- Holds a press rotor's main bearing and passes its thrust to a force sensor: 60 kN both ways, 70 kN peak.
- Datum: the sensor's rear load face, 90 to 110 mm diameter; sizes run rearward.
- A sleeve, 90 mm shank with a 106 x 7 mm head, pulls the carrier onto the sensor with 150 kN.
- Bearing set: 140 mm outside, from 41 to 113, with a 6 mm wide grease groove round it at 65 and holes in the groove. Ahead of it turns a 120 mm lock nut, from 23 to 41.
- A threaded ring, M145 x 2 and 12 long, clamps the outer rings from behind and must be lockable.
- Housing: 154 mm bore, 126 deep. The carrier may not touch it, or force bypasses the sensor. A grease nipple opens at 71.
- 300 a year.

Everything here depends on a flat sensor face and a free outside. The carrier is turned from 42CrMo4 tube; sensor face and bearing seat are ground.

The front wall is 21 mm thick. The sleeve's head lies sunk 7 mm in it, with 14 mm of metal left under the head. Head and sensor face lie at nearly the same diameter, so the clamp load goes almost straight through and bends the wall little.

The outside is 153.4 mm, which leaves 0.3 mm a side to the housing. A shoulder takes the bearing's front and the threaded ring its rear. In pressing, the wall carries the load forward from that ring; at the thread relief it is 4 mm thick, and 70 kN / 1,877 mm² = 37 MPa.

A 14 mm wide groove outside spans the offset between nipple and bearing, and four 4 mm holes lead the grease in. Two radial M4 threads take set screws that lock the ring. The front 33 mm are reduced to 144 mm.

The part in build123d (millimetres):

```python
"""Bearing carrier."""

import math
from build123d import *

REAR = (0, 1, 0)
DOWN = (Align.CENTER, Align.CENTER, Align.MAX)
PITCH = {2.5: 0.45, 3: 0.5, 4: 0.7, 5: 0.8, 6: 1, 8: 1.25, 10: 1.5, 12: 1.75, 16: 2}  # ISO 261, coarse
EDGE = 0.5  # chamfer on turned edges and at the mouths of threads
LEAD_IN = 1  # chamfer where a seal, bearing or spigot enters
SLIP = 0.06


def contour(*steps, start=0, inside=False):
    """Corners (diameter, y) of a stepped face. A step is (diameter, length), with its front and rear chamfers if they aren't EDGE."""
    sign, corners = 1 if inside else -1, []
    for k, (d, length, *chamfers) in enumerate(steps):
        front, rear = chamfers or (EDGE, EDGE)
        front *= bool(d) and (k == 0 or sign * (steps[k - 1][0] - d) > 2 * front)
        rear *= bool(d) and (k == len(steps) - 1 or sign * (steps[k + 1][0] - d) > 2 * rear)
        corners += [(d + 2 * sign * front, start), (d, start + front), (d, start + length - rear), (d + 2 * sign * rear, start + length)]
        start += length
    return list(dict.fromkeys((round(d, 3), round(y, 3)) for d, y in corners))


def bore(*steps, start=0):
    return contour(*steps, start=start, inside=True)


def polar(radius, angle, y=0):
    """A point at that angle from +x toward +z."""
    return radius * math.cos(math.radians(angle)), y, radius * math.sin(math.radians(angle))


def radial(radius, angles, y):
    """Places that look outward, with their x axis along the module."""
    return [Plane(polar(radius, angle, y), x_dir=REAR, z_dir=polar(1, angle)).location for angle in angles]


def spaced(count, first=0):
    return [first + k * 360 / count for k in range(count)]


BODY_Y = 220
SPIGOT_D = 154
SPIGOT_L = 8
GREASE_WAY_D = 4
RELIEF_W = 3.15  # thread reliefs
MAIN_D = 90  # bore of main bearing and force sensor
SENSOR_Y = BODY_Y + SPIGOT_L
SENSOR_L = 24
SLEEVE_HEAD_D, SLEEVE_HEAD_T = 106, 7  # it lies sunk in the carrier's wall
CARRIER_Y, CARRIER_WALL, CARRIER_NOSE_D, CARRIER_NOSE_L, CARRIER_ROOM_D = SENSOR_Y + SENSOR_L, 14, 144, 33, 124
CARRIER_D = SPIGOT_D - 0.6  # it floats 0.3 a side clear of the housing; the play of carrier on sleeve, sleeve in motor flange and flange in housing takes up to 0.1 of that
BEARING_Y, BEARING_D, BEARING_ROW_L, BEARING_ROWS = 293, 140, 24, 3  # 7018: two rows in tandem press, for 21 million turns at 60 kN; the third pulls
BEARING_L, BEARING_NIPPLE_Y = BEARING_ROWS * BEARING_ROW_L, 323
RING_Y = BEARING_Y + BEARING_L
RING_L = 12
RING_THREAD = (145, 2)
CARRIER_L = RING_Y + RING_L - CARRIER_Y
CARRIER_OUTSIDE = contour((CARRIER_NOSE_D, CARRIER_NOSE_L), (CARRIER_D, CARRIER_L - CARRIER_NOSE_L, LEAD_IN, LEAD_IN))
CARRIER_INSIDE = bore((MAIN_D + SLIP, CARRIER_WALL), (SLEEVE_HEAD_D + 1, SLEEVE_HEAD_T), (CARRIER_ROOM_D, BEARING_Y - CARRIER_Y - CARRIER_WALL - SLEEVE_HEAD_T), (BEARING_D + 0.02, BEARING_L - RELIEF_W / 2, 0, 0), (RING_THREAD[0], RING_L + RELIEF_W / 2))
CARRIER_RELIEF = (RING_THREAD[0] + 0.4, BEARING_D, RING_Y - CARRIER_Y - RELIEF_W / 2, RELIEF_W)
CARRIER_FEED_Y = BEARING_Y + BEARING_ROW_L - CARRIER_Y  # between the first two rows
CARRIER_GROOVE = (CARRIER_D - 4, CARRIER_D, CARRIER_FEED_Y - GREASE_WAY_D, BEARING_NIPPLE_Y - CARRIER_Y - CARRIER_FEED_Y + 2 * GREASE_WAY_D)
RING_LOCK_M, RING_LOCK_L, RING_LOCK_Y = 4, 4, RING_Y + RING_L / 2  # two set screws bear on the bearing ring's thread
CARRIER_LOCK_HOLES = radial(CARRIER_D / 2, spaced(2), RING_LOCK_Y - CARRIER_Y)
CARRIER_GREASE_HOLES = radial(CARRIER_GROOVE[0] / 2, spaced(4), CARRIER_FEED_Y)
WALL_THROUGH = 13  # depth that takes a small hole through the wall


def half_section(outside, inside):
    return Face(Wire.make_polygon([(d / 2, y) for d, y in outside + inside[::-1]]))


def groove(root, mouth, y, width):
    revolve(half_section([(root, y), (root, y + width)], [(mouth, y), (mouth, y + width)]), Axis.Y, mode=Mode.SUBTRACT)


def flat_hole(d, depth):
    Cylinder(d / 2, depth, align=DOWN, mode=Mode.SUBTRACT)


def drilled(d, depth):
    flat_hole(d, depth)
    with Locations((0, 0, -depth)):
        Cone(0, d / 2, 0.3 * d, align=DOWN, mode=Mode.SUBTRACT)


def countersunk(d):
    Cone(0, d / 2, d / 2, align=DOWN, mode=Mode.SUBTRACT)


def tap_drill(m, depth, pitch=None, under=None):
    """Diameter and depth of the hole under a thread; it goes three pitches further, unless under says how far."""
    pitch = pitch or PITCH[m]
    return round(m - pitch + 0.01, 1), depth + (under or 3 * pitch)


def tapped(m, depth, pitch=None, under=None):
    drilled(*tap_drill(m, depth, pitch, under))
    flat_hole(m, depth)
    countersunk(m + EDGE)


with BuildPart() as carrier:
    revolve(half_section(CARRIER_OUTSIDE, CARRIER_INSIDE), Axis.Y)
    groove(*CARRIER_RELIEF)
    groove(*CARRIER_GROOVE)
    with Locations(*CARRIER_LOCK_HOLES):
        tapped(RING_LOCK_M, 2 * RING_LOCK_L)
    with Locations(*CARRIER_GREASE_HOLES):
        flat_hole(GREASE_WAY_D, WALL_THROUGH)

result = carrier.part
```
